Four of these push between two plates to tilt a drone's washing module, so we need 480 a year. Datum: the midpoint between the plates, on this part's own axis.

The plates are 64 apart when level. Each carries a round spigot of 26 mm, 8 long, with a 26.8 bead, and a 6 mm band clamp goes round the outside. The tilting pivot is 27 mm to the side. At 30° of tilt this part grows or shrinks by 14 mm and bends with the plates.

Air is at 3 bar, 3.5 at most. Thread can be wound round the outside in a cord 0.8 thick wherever it helps hold the pressure. A tie plate, 0.76 thick with a 28.2 hole, must sit round the part at the datum to stop it bowing. Neighbours leave 42.5 mm across. Damp air, 0 to 45 °C.

It has to stretch easily lengthwise yet not swell. I mould it in TPU of 90 Shore A, which also lets it come off its core: the 26 mm bore must stretch by half to pass the 38.8 mm crests.

The wall is 1.1 mm. Cuffs of 26 bore fit the spigots, and between them lie six folds at 7.8 pitch, 41 across. At full tilt each fold opens or closes by only 2.3 mm. The number is even so that a root, not a crest, lies at the middle, where its 28.2 outside takes the tie plate.

A soft wall would creep outward at 3.5 bar. Each root therefore has a flat about 0.9 wide outside, a seat for the 0.8 mm cord. One fold's hoop load is about 0.35 × 33 × 7.8 / 2 = 45 N, which thread takes well and TPU does not.

CAD program (build123d, mm):

```python
"""Air bellows."""

from functools import cache
from math import radians, sin, tan
from build123d import *

ADD = Mode.ADD
PLATE_T = 2
PLATE_FACE = 34
PLATE_RIM = 24
BELLOWS_D = 41
BELLOWS_WALL = 1.1
BELLOWS_FOLDS = 6
SPIGOT_D = 26


def outline(points, plane=Plane.XY):
    """A face through corners (u, v) or (u, v, radius)."""
    corners, runs = [Vector(*p[:2]) for p in points], []
    for k, corner in enumerate(corners):
        r = points[k][2] if len(points[k]) > 2 else 0
        a, b = (corners[k - 1] - corner).normalized(), (corners[(k + 1) % len(corners)] - corner).normalized()
        half = radians(a.get_angle(b)) / 2
        runs.append([corner + a * (r / tan(half)), corner + (a + b).normalized() * (r / sin(half) - r), corner + b * (r / tan(half))] if r else [corner])
    edges = []
    for run, following in zip(runs, runs[1:] + runs[:1]):
        if len(run) == 3:
            edges.append(Edge.make_three_point_arc(*run))
        if (following[0] - run[-1]).length > 1e-5:
            edges.append(Edge.make_line(run[-1], following[0]))
    return plane * Face(Wire(edges))


def turned(profile, along="z", mode=ADD):
    """Revolves corners (radius, place on the axis)."""
    plane, axis = {"z": (Plane.XZ, Axis.Z), "x": (Plane.YX, Axis.X), "y": (Plane.XY, Axis.Y)}[along]
    return revolve(outline(profile, plane), axis, mode=mode)


PLATE_INSIDE = PLATE_FACE - PLATE_T
FOLDED_LENGTH = 2 * (PLATE_RIM - 0.5)


def folded_wall(cuff_r, depth, wall, folds, end):
    """Outer and inner line of a bellows between two cuffs, each from bottom to top."""
    pitch, lines = FOLDED_LENGTH / folds, []
    for r, lean in ((cuff_r + wall, 0.38 * wall), (cuff_r, -0.38 * wall)):
        line = [(r, -end)]
        for k in range(folds):
            z, foot, crest = (k + 0.5 - folds / 2) * pitch, 0.39 * pitch + lean, 0.11 * pitch + lean
            line += [(r, z - foot), (r + depth, z - crest), (r + depth, z + crest), (r, z + foot)]
        lines.append(line + [(r, end)])
    return lines


BELLOWS_LINES = folded_wall(SPIGOT_D / 2, (BELLOWS_D - SPIGOT_D) / 2 - BELLOWS_WALL, BELLOWS_WALL, BELLOWS_FOLDS, PLATE_INSIDE)


@cache
def make_air_bellows():  # 90 Shore A
    with BuildPart() as bellows:
        turned(BELLOWS_LINES[0] + BELLOWS_LINES[1][::-1])
    return bellows.part


result = make_air_bellows()
```
